Two copper leaves grip the 6 mm blade of a fuse link, and because copper relaxes when hot, this spring must press them together with about 110 N a side for the life of the switch. It reaches round them from below: the copper strap is 25 mm wide with its underside at height 0, the leaves' outer faces rise 37 mm apart, then close in to 10.65 mm apart at a height of 35.4 mm, where the force belongs, and to 12 mm with a blade in. The plastic seat leaves 1.7 mm under the strap and a pocket 15.5 mm long, walls stand 22 mm either side of centre, the roof is at 49 mm, the spring must open for fitting over the leaves, and the yearly need is 180,000.

The force must survive heat, so I use stainless spring steel 301, cropped from strip and formed on a multi-slide. The gap under the strap allows 1.6 mm of thickness and the pocket 15 mm of width.

The highest bending is in the floor: 110 N x 36 mm / (15 x 1.6² / 6) = about 620 MPa, just under two thirds of the 965 MPa minimum yield of full-hard 301 strip. Inner bend radii are 6.4 mm, four times the thickness, which keeps forming gentle and brings the arms round the copper with 0.4 mm to spare on each side.

Each arm rises, turns inwards by 55 degrees, then bends back through 90 degrees. That last bend makes a rounded crown, which touches the leaf at 35.4 mm high and lets it tilt as the blade enters. The tips flare outwards, so that a wedge can spread the spring for fitting.

The force comes from how far the spring is opened, so I form it closed. With its crowns 10.65 mm apart unloaded, it would only touch the leaves: a blade would spread each arm by (12 - 10.65) / 2 = 0.68 mm, and at about 26 N/mm an arm (bending of the whole strip, E = 193 GPa) that gives some 18 N, not 110 N. The free crowns therefore stand 3.6 mm apart, and a blade spreads each arm by (12 - 3.6) / 2 = 4.2 mm, which gives about 110 N. The floor is bowed down 0.3 mm in the middle and the corners are bent 3.8 degrees past square, so that the spring opens to fit round the leaves and lies flat under the strap. If the wedge opens the crowns to 13 mm for fitting, each arm takes (13 - 3.6) / 2 x 26 = 122 N and the floor about 690 MPa, still well under the yield.

CAD program (build123d, mm):

```python
"""Jaw spring. Gives the contact force, by a crown on the middle of each face; its flared tips take the wedge that fits it.

Drawn free, as it is formed; on the leaves it opens until its crowns stand SPRING_GAP apart. Height 0 is the spring's own underside, 1.6 mm below the strap's.
"""

from math import cos, radians, sin
from build123d import *

STRAP_W = 25
FLARE_ANGLE = 35
SPRING_T, SPRING_W, SPRING_R, SPRING_GAP = 1.6, 15, 6.4, 10.65
SPRING_RISE = 11.7
SPRING_ANGLE = 55
SPRING_TIP = 3
SPRING_BOW, SPRING_TOE_IN = 2.6, 3.8  # degrees by which each half of the floor and each corner is formed closed, for the preload


def both(half):
    return -half, half


def lyre(t, r, rise, angle, gap, face, toe_in=0, flare=0):
    """One arm of a jaw or its spring, as (bend, straight) pairs: up, inward, and up again beside the gap."""
    inward = STRAP_W / 2 + r - gap / 2 - (2 * r + t) * (1 - cos(radians(angle)))
    return [(90 + toe_in, rise), (angle, inward / sin(radians(angle))), (-angle - flare, face)]


SPRING_ARM = lyre(SPRING_T, SPRING_R, SPRING_RISE, SPRING_ANGLE, SPRING_GAP, SPRING_TIP, SPRING_TOE_IN, FLARE_ANGLE)


def bent_section(arm, t, r, bow):
    """A strip of thickness t, bent up to both sides of a floor as wide as the strap and bowed down; its underside is at 0."""
    with BuildSketch(Plane.XZ) as section:
        with BuildLine():
            tips = []
            for side in both(t / 2):
                edge = JernArc((0, t / 2 + side), (1, 0), STRAP_W / 2 / radians(bow) - side, bow)
                for angle, straight in arm:
                    edge = JernArc(edge @ 1, edge % 1, r + t / 2 - (side if angle > 0 else -side), angle)
                    edge = Line(edge @ 1, edge @ 1 + (edge % 1) * straight)
                tips.append(edge @ 1)
            Line(*tips)
            Line((0, 0), (0, t))
        make_face()
        mirror(about=Plane.YZ)
    return section.sketch


with BuildPart() as spring:
    extrude(bent_section(SPRING_ARM, SPRING_T, SPRING_R, SPRING_BOW), SPRING_W / 2, both=True)

result = spring.part
```
